We need the lid over a servo motor's connection opening, which also carries the cable gland. A technician takes it off to unplug the harness.

Datum: the cover's faced seat, from the middle of the opening. The opening is 45 x 41 with 11 mm corners. A 2 mm O-ring lies in the cover, in a groove from 1.35 to 3.85 outside the opening's edge. The seat is an oval of 73 x 51. Two M4 threads, 9.5 deep, lie at x = ±29.5.

The gland is M25 x 1.5, in the middle, pointing straight away from the seat; its seal is 30 across. Plugs and wire bends need 11 mm of hollow beside the gland. Total height may be 18 mm.

The motor is washed down and must reach IP67. Lid and gland must be earthed through the cover. 6,000 a year.

The lid seals against an O-ring, earths through its seat and gives the plugs room, so it is a hollow A380 die casting, faced below and above. Both faces are masked from paint: metal lies on metal at the seat, and the gland's seal gets a flat ring.

It follows the oval seat and is 15.5 mm high. The roof is 2.5 thick, which leaves 13 mm of hollow. Round the entry a boss thickens it to 6.5, for four turns of the M25 thread.

The hollow starts 0.7 outside the opening, so the lid's face covers the whole O-ring groove. The screws stand outside the ring and need no seals of their own. They sit on 3.5 mm lugs in wells at both ends, within the oval. Draft is 1° outside and 2° in the hollow. A small pip stands at the foot. It reaches 3 mm past the seat, over the cover's painted skin. With its underside level with the lid's face it would land on that paint and could hold the lid off the bare metal, so it starts 0.5 mm above the seat. The die's parting line steps up under it.

The part in build123d (millimetres):

```python
"""Lid."""

import math
from build123d import *

WIDTH = 130
CLEAR = {3: 3.4, 4: 4.5, 5: 5.5, 8: 9}  # ISO 273, medium
STOCK = 0.5  # on the machined faces of the die castings
DRAFT = 2
ROOT_R = 1
OVAL_Y, OVAL_SPAN = 36, 22  # middle, and the distance between its two centres
LID_R = 25.6
LID_H = 15.5
LID_EDGE = 1.5
PIP_XY, PIP_D, PIP_FROM, PIP_H = (-25, 21.5), 6, 0.5, 3.5  # a small boss at the lid's foot, clear of the cover's paint
LID_WALL = 2.5
OPENING_L = 45
OPENING_W = 41
OPENING_R = 11
LID_MOUTH = 0.7
LID_SCREW_X = 29.5
LID_LUG = 3.5
LID_WELL_FROM = 25
LID_WELL_R = 23.2
ENTRY_D = 25
ENTRY_BOSS_D = 31
ENTRY_BOSS_T = 6.5


def tan(angle):
    return math.tan(math.radians(angle))


def outline(points, plane=Plane.XY):
    """A closed outline through (x, y) or (x, y, corner radius)."""
    with BuildSketch(plane) as sketch:
        with BuildLine():
            Polyline(*[p[:2] for p in points], close=True)
        make_face()
        for x, y, radius in (p for p in points if len(p) > 2):
            fillet(sketch.vertices().sort_by_distance((x, y, 0))[0], radius)
    return sketch.sketch


def section(points):
    """Half a section through the axis, from (radius, z) or (radius, z, corner radius)."""
    return outline(points, Plane.XZ)


def tube(inside, outside, z0, z1):
    return section([(inside / 2, z0), (outside / 2, z0), (outside / 2, z1), (inside / 2, z1)])


def cone(d, z0, z1, draft=DRAFT):
    """A drafted round that is d across at z1 and wider at z0."""
    root = d / 2 + abs(z1 - z0) * tan(draft)
    with BuildPart() as taper:
        revolve(section([(0, z0), (root, z0), (d / 2, z1), (0, z1)]), Axis.Z)
    return taper.part


def pin(d, z0, z1, draft=DRAFT):
    """A core pin that is d across at its root z0."""
    return cone(d, z1, z0, -draft)


def flank(half, floor, top, draft):
    """One side of a cast boss or rib, from a foot that is sunk in the floor, round the root and up to its free edge."""
    way = math.copysign(1, top - floor)
    root, foot = half + abs(top - floor) * tan(draft), floor - way * 0.02
    return [(root + ROOT_R + 0.1, floor - way), (root + ROOT_R + 0.1, foot), (root, foot, ROOT_R), (half, top)]


def boss(d, floor, top, draft=DRAFT):
    side = flank(d / 2, floor, top, draft)
    with BuildPart() as post:
        revolve(section([(0, side[0][1]), *side, (0, top)]), Axis.Z)
    return post.part


def through(d, z0, z1):
    with BuildPart() as hole:
        revolve(tube(0, d, z0, z1), Axis.Z)
    return hole.part


def opening(grow=0, z=0, y=OVAL_Y):
    """The outline of the cover's opening, larger by grow."""
    with BuildSketch(Plane.XY.offset(z)) as sketch:
        with Locations((0, y)):
            RectangleRounded(OPENING_L + 2 * grow, OPENING_W + 2 * grow, OPENING_R + grow)
    return sketch.sketch


def oval(r, z=0, y=OVAL_Y):
    with BuildSketch(Plane.XY.offset(z)) as sketch:
        with Locations((0, y)):
            SlotCenterToCenter(OVAL_SPAN, 2 * r)
    return sketch.sketch


LID_HOLES = [(side * LID_SCREW_X, 0) for side in (-1, 1)]
LID_ROOF = LID_H - LID_WALL


def lid_casting():
    with BuildPart() as casting:
        extrude(oval(LID_R, -STOCK, 0), LID_H + STOCK, taper=1)
        fillet(casting.edges().group_by(Axis.Z)[-1], LID_EDGE)
        with Locations(PIP_XY):
            add(cone(PIP_D, PIP_FROM, PIP_H))
        with BuildPart(mode=Mode.SUBTRACT) as hollow:
            extrude(opening(LID_MOUTH, -STOCK, 0), LID_ROOF + STOCK, taper=DRAFT)
            fillet(hollow.edges().group_by(Axis.Z)[-1], ROOT_R)
        add(boss(ENTRY_BOSS_D, LID_ROOF, LID_H - ENTRY_BOSS_T, 3))
        add(cone(ENTRY_BOSS_D, LID_H, LID_H + STOCK, 10))
        add(pin(ENTRY_D - 2, LID_H - ENTRY_BOSS_T, LID_H + STOCK, 3), mode=Mode.SUBTRACT)
        with BuildSketch(Plane.XY.offset(LID_H)) as wells:
            add(oval(LID_WELL_R, y=0))
            Rectangle(2 * LID_WELL_FROM, WIDTH, mode=Mode.SUBTRACT)
            fillet([v for v in wells.vertices() if abs(v.Y) > 1], 2)
        extrude(amount=LID_LUG - LID_H, taper=DRAFT, mode=Mode.SUBTRACT)
        with Locations(*LID_HOLES):
            add(cone(CLEAR[4], -STOCK, LID_LUG, 4), mode=Mode.SUBTRACT)
    return casting.part


with BuildPart() as lid:
    add(lid_casting())
    add(through(WIDTH, -STOCK, 0), mode=Mode.SUBTRACT)
    add(through(WIDTH, LID_H, LID_H + STOCK), mode=Mode.SUBTRACT)
    add(through(ENTRY_D, 0, LID_H), mode=Mode.SUBTRACT)

result = lid.part
```
